A filter regulator and its shut-off valve, 0.8 kg together, have to hang from an upright flat face on a lift arm's column. The regulator hangs by a 42 mm threaded neck that rises 14 mm above its seat, and an 8 mm thick nut, 52 mm over the corners, clamps it from above. Below the seat its body is 53 mm square, and the body's back must stay at least 10 mm off the column's face. The face is that of a 5 mm panel with two 6.6 mm holes, one above the other, 27 and 63 mm above the plane of the seat; their M6 threads lie behind the panel, in a 10 mm pad. People work the valve by hand and may pull down with 100 N, up to 36 mm ahead of the neck's axis and up to 66 mm to one side of it. It is a dusty indoor place, and we need sixty a year.

One bent strip does this: a level leg for the regulator and an upright leg for the screws. It is 3 mm S235, laser-cut, bent once over a 3 mm inside radius, and painted. Sheet and nut take 11 of the neck's 14 mm.

The 43 mm hole stands 42 mm out from the column's face, which leaves 15.5 mm behind the body. The strip is 60 mm wide and the level leg 72 mm long, so 8.5 mm of steel remains beside and in front of the hole, and the nut lies fully on the sheet.

A pull of 100 N at 42 + 36 = 78 mm bends the corner with 7.8 N m. Over a 60 × 3 mm section, 90 mm³, that is 87 MPa. At 66 mm to the side the same pull also twists the level leg with 6.6 N m, a shear of 3 × 6600 / (60 × 3²) = 37 MPa. Together they come to about 107 MPa, under half of the 235 MPa at which S235 yields. The upright leg is 75 mm high, with two 6.6 mm holes for the screws. They are tightened before the regulator goes in.

The part in build123d (millimetres):

```python
"""Filter hanger."""

from build123d import *

CLEAR = {4: 4.5, 5: 5.5, 6: 6.6, 8: 9, 10: 11, 12: 13.5, 16: 17.5}
SERVICE_PITCH = 36
HANGER_SCREW = 6
SHEET_T, SHEET_R = 3, 3
HANGER_W, HANGER_H, HANGER_L, HANGER_HOLE_X, HANGER_HOLE_D, HANGER_SCREW_Z = 60, 75, 72, 42, 43, 45


def facing(point, way):
    """A place whose z axis looks along way."""
    return Plane(point, z_dir=way).location


def round_corner(sketch, point, radius):
    fillet(sketch.vertices().sort_by_distance((*point, 0))[0], radius)


def angle_section(start, corner, height):
    """A bent strip's section: flat from x = start, and up at x = corner, its outer face."""
    way = 1 if corner > start else -1
    with BuildSketch(Plane.XZ) as section:
        Polygon((start, 0), (corner, 0), (corner, height), (corner - way * SHEET_T, height), (corner - way * SHEET_T, SHEET_T), (start, SHEET_T), align=None)
        round_corner(section, (corner, 0), SHEET_R + SHEET_T)
        round_corner(section, (corner - way * SHEET_T, SHEET_T), SHEET_R)
    return section.sketch


with BuildPart() as part:
    extrude(angle_section(HANGER_L, 0, HANGER_H), HANGER_W / 2, both=True)
    with Locations((HANGER_HOLE_X, 0, 0)):
        Hole(HANGER_HOLE_D / 2)
    with Locations(*[facing((SHEET_T, 0, HANGER_SCREW_Z + s * SERVICE_PITCH / 2), (1, 0, 0)) for s in (-1, 1)]):
        Hole(CLEAR[HANGER_SCREW] / 2)

result = part.part
```
